Two of these rods join the pistons of an air slide to its end plate, each pushing with 79 N at most and taking about 200 N of pull at the end stop; 12,000 a year. Taking the front face of the piston assembly as datum, that assembly reaches 14.5 mm back and clamps onto an M4 thread, and a rubber ring with a 5.6 mm hole grips the rod in front of it. A 6 mm bearing supports the rod from 22 to 33.8 mm ahead, a 6 mm U-cup seals it up to 36.6 mm, and at 42.5 mm it ends in a coupling with a 6 mm pilot, 1 mm deep, and an M3 screw; it travels 20 mm forward into dusty air.

A seal runs on this surface in open air, so the rod is 303 stainless: it resists rust, turns freely, and is ground and polished to 5.96 mm. That leaves 0.04 mm of play in the bearing.

The rear 12 mm is turned down to 4 mm and threaded for 10.2 mm, and the shoulder it leaves is what the piston assembly clamps against. This is the weakest section, yet 200 N on an M4 thread's 8.8 mm² is only 23 MPa.

The front has an M3 thread 9 mm deep. Two flats, 5 mm across, let a spanner hold the rod while that screw and the piston are tightened, and leave 1 mm of wall round the thread. They start 38 mm ahead of the datum, beyond the seal at rest, and run out in 30° ramps so that a seal slides over them uncut.

CAD program (build123d, mm):

```python
"""Rod, standing on its rear end at z = 0, with z to the front; the brief's datum is the shoulder at z = 12."""

from collections import namedtuple
from math import radians, tan
from build123d import *

Tap = namedtuple("Tap", "d depth drilled")  # thread size, its depth, and the full-size depth of the tap drill
PITCH = {2: 0.4, 3: 0.5, 4: 0.7, 5: 0.8}
DRILL_POINT = 140
EDGE, FINE_EDGE = 0.3, 0.1  # chamfers on mouths and outer edges
SEAL_LEAD = 30  # degrees, wherever a seal is pushed past an edge
LEAD_L = EDGE / tan(radians(SEAL_LEAD))
ROD_D = 6
ROD_PLAY = 0.04
PISTON_HEAD_L = 5.5
SPIGOT_L = 3.1
PISTON_L = PISTON_HEAD_L + SPIGOT_L
SPACER_L = 3.4
TAIL_D = 4
TAIL_L = PISTON_L + SPACER_L
ROD_L, ROD_TAP = 54.5, Tap(3, 9, 10.5)
FLATS_AF, FLATS_L = 5, 4.5
UP = (0, 0, 1)


def half_section(points):
    """Half the section of a round piece, from (diameter, z) corners."""
    with BuildSketch(Plane.XZ) as section:
        with BuildLine():
            Polyline([(d / 2, z) for d, z in points], close=True)
        make_face()
    return section.sketch


def point_length(d, angle=DRILL_POINT):
    return d / 2 * tan(radians(90 - angle / 2))


def stepped_hole(*steps, mouth=EDGE, point=DRILL_POINT):
    """A hole below z = 0 of (diameter, depth) steps, with a chamfered mouth and a drill's point."""
    first = steps[0][0]
    corners, top = [(0, 0), *([(first + 2 * mouth, 0)] if mouth else [])], mouth
    for d, depth in steps:
        if depth > top:
            corners += [(d, -top), (d, -depth)]
            top = depth
    with BuildPart() as hole:
        revolve(half_section([*corners, (0, -top - point_length(corners[-1][0], point))]), Axis.Z)
    return hole.part


def tapped_hole(tap, point=DRILL_POINT):
    return stepped_hole((tap.d, tap.depth), (tap.d - PITCH[tap.d], tap.drilled), mouth=tap.d / 20, point=point)


def lead_length(wide, narrow):
    """The length of a seal's lead-in between two diameters."""
    return (wide - narrow) / 2 / tan(radians(SEAL_LEAD))


def cut_holes(hole, facing, places):
    """Sinks the hole into the piece being built, at places on a face that looks toward facing."""
    with Locations(*[Plane(place, z_dir=facing).location for place in places]):
        add(hole, mode=Mode.SUBTRACT)


def rod_outline():
    d, root = ROD_D - ROD_PLAY, PITCH[TAIL_D] * 0.7
    return [(TAIL_D - 2 * root, 0), (TAIL_D, root), (TAIL_D, TAIL_L), (d - 2 * FINE_EDGE, TAIL_L), (d, TAIL_L + FINE_EDGE),
            (d, ROD_L - LEAD_L), (d - 2 * EDGE, ROD_L)]


with BuildPart() as rod:
    revolve(half_section([(0, 0), *rod_outline(), (0, ROD_L)]), Axis.Z)
    cut_holes(tapped_hole(ROD_TAP), UP, [(0, 0, ROD_L)])
    # Spanner flats, which run out in a ramp for the rod seal's lip
    root = ROD_L - FLATS_L
    with BuildSketch(Plane.XZ):
        Polygon((FLATS_AF / 2, ROD_L), (FLATS_AF / 2, root), (ROD_D / 2, root - lead_length(ROD_D, FLATS_AF)), (ROD_D / 2, ROD_L), align=None)
        mirror(about=Plane.YZ)
    extrude(amount=ROD_D, both=True, mode=Mode.SUBTRACT)

result = rod.part
```
